- Driven by friction from one mouth of a vibrating tube, this rotor must pass its torque on through a coil spring while it stays free to move along a rod.
- Positions run outward from the tube's end face, on the shaft axis.
- Seat in the tube: a cone 25.5 degrees from the axis, 2.28 mm across at the mouth, 0.4 deep, with a 1.9 mm bore behind it.
- Rod: 1 mm, straight through the middle.
- Ball bearing: inner ring 2.5 bore, 3.7 outside, at 0.2 to 2.0 mm. It travels with the rotor and must keep its play.
- Spring: 1.4 mm outside, 0.09 wire, on the outer side. It pushes with 8 mN and takes up to 6 µN m in both directions, without lash.
- 880 rpm, dry, no oil; 10 a year.

With only 8 mN to seat it, anything that sticks on the rod takes drive away. The bore is therefore plain and round at 1.05 mm, with no key or flat, and the torque leaves through the spring.

The outer face has a cup 1.3 mm across and 0.2 deep. The spring's 1.4 mm end coil is wound into it and grips the wall; I estimate 60 µN m, ten times the load. A small countersink starts the coil.

A little tilt on the rod is harmless because the nose is a sphere, 1.2 mm in radius, which touches the cone on a circle of 1.08 mm radius. The bearing passes over the nose onto a 2.48 h7 hub and is bonded against a 2.9 mm collar, since pressing it on would take up its play.

The piece is turned and drilled in stainless 303, which cuts cleanly at this size. It is then reversed for the back face and cup, and polished.

The model, in CadQuery:

```python
"""Sliding rotor. The near rotor. It slides freely on the rod, and the spring's end is fast in its cup."""

import math
import cadquery as cq

HEAD_L = 14.5
SEAT_W = 1.9
LIP_T = 0.2
BEARING_BORE = 2.5
BEARING_W = 1.8
BALL_SPAN = 10.8  # between the centres of the two ball noses as they lie in the seats
NOSE_BALL_R, NOSE_L = 1.2, 0.9  # spherical nose
HUB_D, HUB_LEAD = BEARING_BORE - 0.02, 0.15  # the inner ring is bonded on, against the collar, since a press would take up the bearing's play
COLLAR_D, COLLAR_T, COLLAR_EDGE = 2.9, 0.5, 0.05
ROD_BORE = 1.05
BORE_LEAD = 0.1
SPRING_D = 1.4
CUP_D, CUP_L, CUP_LEAD = SPRING_D - 0.1, 0.2, 0.05  # each end coil is wound into a cup, where it holds 60 uN m, ten times what a rotor gives
ROTOR_X = BALL_SPAN / 2
NOSE_R = math.sqrt(NOSE_BALL_R**2 - NOSE_L**2)
BEARING_X = HEAD_L / 2 - LIP_T - SEAT_W / 2
HUB_L = BEARING_X + BEARING_W / 2 - ROTOR_X
BACK = HUB_L + COLLAR_T


def rotor_blank():
    """Countersunk spherical nose, hub and collar; the origin is the sphere's centre."""
    mouth = ROD_BORE / 2 + BORE_LEAD
    mid = math.asin(NOSE_L / NOSE_BALL_R) / 2
    return (
        cq.Workplane("XZ")
        .moveTo(NOSE_BALL_R, 0)
        .lineTo(HUB_D / 2, HUB_LEAD)
        .lineTo(HUB_D / 2, HUB_L)
        .lineTo(COLLAR_D / 2, HUB_L)
        .lineTo(COLLAR_D / 2, BACK)
        .lineTo(0, BACK)
        .lineTo(0, mouth - NOSE_L)
        .lineTo(mouth, -NOSE_L)
        .lineTo(NOSE_R, -NOSE_L)
        .threePointArc((NOSE_BALL_R * math.cos(mid), -NOSE_BALL_R * math.sin(mid)), (NOSE_BALL_R, 0))
        .close()
        .revolve(360, (0, 0, 0), (0, 1, 0))
        .faces(">Z")
        .edges()
        .chamfer(COLLAR_EDGE)
    )


blank = rotor_blank()
rotor = (
    blank.faces(">Z")
    .workplane(origin=(0, 0, BACK))
    .hole(ROD_BORE)
    .faces(">Z")
    .workplane(origin=(0, 0, BACK))
    .cskHole(CUP_D, CUP_D + 2 * CUP_LEAD, 90, CUP_L)
)

result = rotor
```
